Two separate circuits share one wafer here, one on each face, and a single insulating part must turn both of their contact blades.

The wafer is 1.6 mm thick with a bore of 5.7 mm radius, made of narrow teeth. Allow 0.25 mm of axial float. The shaft is 6.32 mm with flats 4.75 mm across; the part has to slide along it.

Each blade is a ring with a 5.1 mm inner radius and a 7.0 mm or larger outer one, lying on its face of the part. Three prongs, 1.2 × 0.4 mm, 120° apart and 4.2 mm from the axis, pass through and are spread to 2.4 mm on the far face. Measured from the normal of the shaft's flats, the front blade's prongs are at 15°, 135° and 255°, the rear blade's at 75°, 195° and 315°.

Both circuits carry 28 V and must stay apart. It turns through 213°. Make 20,000 a year.

With a blade on either face, both wider than the bore, the rotor cannot leave the wafer, so it needs no rim. It is a plain disc of 5.5 mm radius, 1.85 mm thick: the wafer's 1.6 mm and 0.25 mm of float.

Six slots, 1.4 × 0.7 mm, stand 60° apart and take the two blades' prongs in turn. Each spread prong reaches about 4.6 mm from the axis. The other blade's ring starts at 5.1 mm, so 0.5 mm of air separates the circuits.

Glass-filled PBT, moulded, insulates and forms the slots and the key hole, which has 0.05 mm a side to slide on the flats.

The disc's whole edge runs on the wafer's teeth, and a gate mark there would scrape. The gate therefore sits on a flat 5.0 mm from the axis, between two slots, 0.5 mm below the running surface.

CAD program (OpenSCAD, mm):

```openscad
// Middle rotor.

$fn = 96;

SHAFT_D = 6.32;
FLATS = 4.75;
ROTOR_PLAY = 0.05;
BROWN_T = 1.6;
ROTOR_R = 5.5;
FLOAT = 0.25;
SLOT_R = 4.25;
SLOT_L = 1.4;
SLOT_W = 0.7;
GATE_R = 5.0;
GATE_ANGLE = 105;  // a flat between two slots keeps the middle rotor's gate off its journal
PRONG_ANGLE = 60;
THIN_WEB = BROWN_T + FLOAT;
TAB = 75;

web = THIN_WEB;
slots = 6;

module key_hole(play) {
    intersection() {
        circle(r = SHAFT_D / 2 + play);
        square([FLATS + 2 * play, 2 * SHAFT_D], center = true);
    }
}

module gate() {
    rotate(GATE_ANGLE)
        translate([GATE_R, -2 * ROTOR_R])
            square([ROTOR_R, 4 * ROTOR_R]);
}

module rotor() {
    linear_extrude(height = web)
        difference() {
            circle(r = ROTOR_R);
            key_hole(ROTOR_PLAY);
            for (i = [0 : slots - 1])
                rotate(TAB - PRONG_ANGLE + i * 360 / slots)
                    translate([SLOT_R, 0])
                        square([SLOT_W, SLOT_L], center = true);
            gate();
        }
}

rotor();
```
